One of a toy robot's arms beats a bell. Its rod has a tail that a rotating wheel must press down and release four times a turn. Datum: the wheel's axis at the figure's middle, z toward the gearbox.
- The tail is 4.6 mm wide, centred at z = 7, and 19.5 mm long from a pivot 34.2 mm away.
- A steel hexagon, 4 mm across flats, passes right through the wheel and on into the gearbox's output shaft. It must turn the wheel, yet slide out by hand.
- The end of that shaft, 7.35 mm across, stands at z = 24. Another wheel's face lies at z = 0. Between them this wheel has to keep its own place along the axis, with a little play.
- It turns at 40 rpm, with at most 25 mN m.
- It slides on the tail, which is acetal, without grease.
- Quantity: 50,000 a year.

Nothing but its neighbours' end faces can hold this wheel in its track, so the hub runs on as a sleeve to z = 23.6. That leaves 0.4 mm before the shaft's end, and no clip or collar is needed.

Only the first 7 mm of the bore are hexagonal, 4.1 mm across flats at the narrow end. That is ample for 25 mN m. Beyond it the bore is round, 5.1 mm opening to 5.5, and clears the hexagon's 4.6 mm corners. The bore widens all the way outward, so one core pin forms it from the sleeve's end.

Four round pegs of 3.5 mm stand on the 8.5 mm hub and reach 20 mm, 5.3 mm into the tail's sweep. Acetal slides well without grease on steel, but on the acetal tail it wears faster and may squeak. It will serve here because the load is light: 25 mN m is 1.7 N on a peg at 14.7 mm, where the tail reaches deepest, and about 2.5 N just before release, when the peg's end pushes square to the tail with a lever of only 10 mm. Should it squeak, PBT is the better partner for the tail. The wheel is injection moulded with the parting line through the pegs, and gated on a recessed step so that the face at z = 0 stays flat.

CAD program (build123d, mm):

```python
"""Right peg wheel. Its sleeve reaches almost to the gearbox's output shaft, so that the wheel cannot leave its track."""

from math import cos, pi, radians, sin, tan
from build123d import *

CUT = Mode.SUBTRACT
DRAFT = 1.0
RIB_DRAFT = 0.6
TRACK_Y = 7
PEG_REACH = 20
ROLLER_PEG = 3.5
ROLLER_PEGS = 4
ROLLER_HUB = 8.5
HEX = 4
HEX_PLAY = 0.1
GATE_STEP = 0.5
WHEEL_SLEEVE = 23.6


def lean(height, draft=DRAFT):
    return abs(height) * tan(radians(draft))


def polar(radius, angle, centre=(0, 0)):
    return centre[0] + radius * cos(radians(angle)), centre[1] + radius * sin(radians(angle))


def inset(points, by):
    """A polygon with all its sides moved inward."""
    corners = [Vector(*p) for p in points]
    way = 1 if sum(a.cross(b).Z for a, b in zip(corners, corners[1:] + corners[:1])) > 0 else -1
    moved = []
    for before, here, after in zip(corners[-1:] + corners[:-1], corners, corners[1:] + corners[:1]):
        m, n = (Vector(0, 0, way).cross(side.normalized()) for side in (here - before, after - here))
        moved.append(tuple(here + (m + n) * (by / (1 + m.dot(n))))[:2])
    return moved


def polygon(points, radius=0, plane=Plane.XY):
    """A sketch of a polygon, with one corner radius or one for each corner."""
    with BuildSketch(plane) as sketch:
        Polygon(*points, align=None)
        for point, r in zip(points, radius if isinstance(radius, list) else [radius] * len(points)):
            if r:
                fillet(sketch.vertices().sort_by_distance((*point, 0))[0], r)
    return sketch.sketch


def pad(points, z, radius=0, draft=DRAFT, plane=Plane.XY, mode=Mode.ADD):
    """Extrudes a polygon from z[0] to z[1], narrowing by the draft on the way."""
    loft([polygon(points, radius, plane.offset(z[0])), polygon(inset(points, lean(z[1] - z[0], draft)), radius, plane.offset(z[1]))], ruled=True, mode=mode)


def turned(steps, plane=Plane.XY, mode=Mode.ADD):
    """A round boss or hole through (height, diameter) steps, at each of the current locations."""
    with BuildPart() as round_part:
        revolve(polygon([(0, steps[0][0]), *((d / 2, z) for z, d in steps), (0, steps[-1][0])], plane=Plane.XZ), Axis.Z)
    add(plane.location * round_part.part, mode=mode)


def post(d, z, draft=RIB_DRAFT, plane=Plane.XY, mode=Mode.ADD):
    """A round boss or hole of diameter d at z[0], narrowing by the draft on the way to z[1]."""
    turned([(z[0], d), (z[1], d - 2 * lean(z[1] - z[0], draft))], plane, mode)


def hexagon(flats):
    return [polar(flats / 2 / cos(pi / 6), 60 * k) for k in range(6)]


def peg_wheel(outer_end):
    """The wheel before its bore is cut, along z from its flat face; outer_end: the hub's steps beyond the pegs."""
    with BuildPart() as wheel:
        turned([(0, ROLLER_HUB - 2.4), (GATE_STEP, ROLLER_HUB - 2.4), (GATE_STEP, ROLLER_HUB - 0.2), (TRACK_Y, ROLLER_HUB), *outer_end])
        for k in range(ROLLER_PEGS):
            plane = Plane((0, 0, TRACK_Y), (*polar(1, 360 / ROLLER_PEGS * k), 0), (0, 0, 1))
            with BuildSketch(plane):
                with BuildLine():
                    neck = PEG_REACH - ROLLER_PEG / 2
                    Polyline((PEG_REACH, 0), (3, 0), (3, ROLLER_PEG / 2), (neck, ROLLER_PEG / 2))
                    RadiusArc((neck, ROLLER_PEG / 2), (PEG_REACH, 0), ROLLER_PEG / 2)
                make_face()
            revolve(axis=Axis(plane.origin, plane.x_dir))
    return wheel.part


def hex_socket(mouth, floor):
    """A slip fit on the steel hexagon, with a cone to lead it in."""
    pad(hexagon(HEX + HEX_PLAY + 2 * lean(mouth - floor, RIB_DRAFT)), (mouth, floor), draft=RIB_DRAFT, mode=CUT)
    post(HEX + 1.1, (mouth, mouth + (1 if floor > mouth else -1)), 30, mode=CUT)


with BuildPart() as wheel:
    add(peg_wheel([(WHEEL_SLEEVE, ROLLER_HUB - 0.4)]))
    hex_socket(TRACK_Y, 0)
    turned([(TRACK_Y, HEX + 1.1), (WHEEL_SLEEVE, HEX + 1.5)], mode=CUT)

result = wheel.part
```
